This is the front shell of an explosion-proof cable gland. It joins the gland to the box and carries the armour clamp. Positions are measured rearward from the box wall's face.

- Wall: M40 x 1.5 hole, chamfer up to 41 mm. Eight full turns are required on the gland.
- O-ring 41 x 1.5 on the wall, squeezed 20%.
- Inner sheath up to 30 mm passes through.
- Rubber seal from 2.3 to 24 mm, its lip about 33 mm across on the largest sheath. Its rib, 39 mm across and 3.25 mm thick radially, lies at 21 to 22.5 mm and needs 15% squeeze.
- Armour cone: spigot 37.8 mm; seating face 55° from square, 40.2 mm across at 29.1 mm.
- Middle shell: internal M43 x 1.5, 10.2 mm long, starting at 16.7 to 20.7 mm. Its bore narrows at 29.4 mm.
- 6 kN clamp thrust, 30 bar, 4 kA earth fault for 1 s.
- Salt air; adjustable spanner; 55 mm across at most.
- 5,000 a year.

The body has to conduct, take fine threads and resist salt, so I turn it from hollow free-cutting brass bar in two chuckings, mill the flats and nickel plate it.

The M40 thread is 13.2 mm long with a 1 mm chamfer, which leaves 8.1 full turns. A 1.8 mm undercut lets it screw right home. A step 42 mm across and 1.2 mm high meets the wall outside the hole's chamfer and leaves the 1.5 mm O-ring squeezed by 20%. The step narrows to 41.5 at its root, which holds the ring on.

The bore is 30.5 for the sheath and opens to 38 round the seal, taking the rib's 3.25 mm down to 2.75. At the rear it flares at 55° to 40.2 to seat the cone.

Under the M43 root the section is 196 mm², so 6 kN gives 31 MPa on average. The rim outside the seat ends only 0.4 mm wide and needs careful handling. The hexagon is 45 across flats, with corners turned to 48.5.

CAD program (FreeCAD, mm):

```python
"""Entry body. z runs rearward from its front end, inside the box; the wall's face is at z = 15."""

import math

import FreeCAD as App
import Part
from FreeCAD import Vector

BODY_THREAD = 43  # M43 x 1.5 between the shells
THREAD_CHAMFER = 1
EDGE = 0.3
PLAY = 0.2  # off the diameter of what slides inside
SEAT_ANGLE = 55  # from the square: where the bore widens round the inner seal, and the cone's seat
ENTRY_THREAD, ENTRY_L = 40, 15  # gland thread M40 x 1.5 to IEC 60423, class 6g, lengthened to the eight full turns of IEC 60079-1
NECK_D, NECK_L = 38, 1.8  # undercut: the thread screws right home in a tapped wall
BORE = 30.5
ENTRY_FLATS, ENTRY_CORNERS, ENTRY_HEX_L, ENTRY_HEX_ANGLE = 45, 48.5, 6.5, 20
COLLAR_D, COLLAR_L = 43.5, 4
STOP_D, STOP_ROOT_D, STOP_L = 42, 41.5, 1.2  # dovetailed step inside the O-ring: it meets the wall when the ring is squeezed by 20%
SEAT_D, CHAMBER_Z = 38, 13  # bore round the inner seal, and where it begins to open
GAP = 5  # between this body's collar and the middle shell, as supplied
LEDGE_Z = 17.4
BARB_L = 2.5
GROOVE_L = 3.4
SPIGOT_L = 3
SHOULDER_D = 40.2
SHOULDER_L = 0.5
RING_L = 4.5


def rise(small, large, angle=SEAT_ANGLE):
    """Length along the axis of a sloping face between two diameters."""
    return (large - small) / 2 * math.tan(math.radians(angle))


THREAD_TIP = BODY_THREAD - 2 * THREAD_CHAMFER
SPIGOT_D = SEAT_D - PLAY
NECK_Z = ENTRY_L - NECK_L
SPIGOT_Z = BARB_L + GROOVE_L
TAPER_Z = SPIGOT_Z + SPIGOT_L + rise(SPIGOT_D, SHOULDER_D) + SHOULDER_L
SHOULDER_X = ENTRY_L + STOP_L
ENTRY_HEX_END = SHOULDER_X + ENTRY_HEX_L
COLLAR_END = ENTRY_HEX_END + COLLAR_L
MIDDLE_X = COLLAR_END + GAP
RING_X = MIDDLE_X + LEDGE_Z - RING_L
CONE_X = RING_X - TAPER_Z
ENTRY_BODY_L = CONE_X + TAPER_Z - SHOULDER_L


def hexagon_band(flats, corners, start, end, angle):
    """The band that carries the flats: chamfered in front, square behind."""
    return [(flats - EDGE, start), (corners, start + rise(flats - EDGE, corners, angle)), (corners, end)]


def male_thread(barrel, end, tip):
    """From a barrel's chamfered end along the M43 thread to its tip."""
    return [(barrel, end), (BODY_THREAD, end + (barrel - BODY_THREAD) / 2), (BODY_THREAD, tip - THREAD_CHAMFER), (THREAD_TIP, tip)]


ENTRY_OUTSIDE = [(ENTRY_THREAD - 2 * THREAD_CHAMFER, 0), (ENTRY_THREAD, THREAD_CHAMFER), (ENTRY_THREAD, NECK_Z),
                 (NECK_D, NECK_Z), (NECK_D, ENTRY_L), (STOP_D, ENTRY_L), (STOP_ROOT_D, SHOULDER_X),
                 *hexagon_band(ENTRY_FLATS, ENTRY_CORNERS, SHOULDER_X, ENTRY_HEX_END, ENTRY_HEX_ANGLE),
                 (COLLAR_D, ENTRY_HEX_END), *male_thread(COLLAR_D, COLLAR_END, ENTRY_BODY_L)]
ENTRY_INSIDE = [(BORE + 2 * EDGE, 0), (BORE, EDGE), (BORE, CHAMBER_Z), (SEAT_D, CHAMBER_Z + rise(BORE, SEAT_D)),
                (SEAT_D, ENTRY_BODY_L - rise(SEAT_D, SHOULDER_D)), (SHOULDER_D, ENTRY_BODY_L)]
outside = ENTRY_OUTSIDE
inside = ENTRY_INSIDE
flats = ENTRY_FLATS

points = [Vector(d / 2, 0, z) for d, z in outside + inside[::-1]]
profile = Part.Face(Part.makePolygon(points + points[:1]))
piece = profile.revolve(Vector(0, 0, 0), Vector(0, 0, 1), 360)
piece = piece.rotated(Vector(0, 0, 0), Vector(0, 0, 1), 30)  # the seam falls on a flat, not on a corner

corner = Vector(flats / 2 / math.cos(math.radians(30)), 0, 0)
corners = [App.Rotation(Vector(0, 0, 1), 60 * i).multVec(corner) for i in range(6)]
hexagon = Part.Face(Part.makePolygon(corners + corners[:1]))
piece = piece.common(hexagon.extrude(Vector(0, 0, outside[-1][1])))

result = piece
Part.show(result)
```
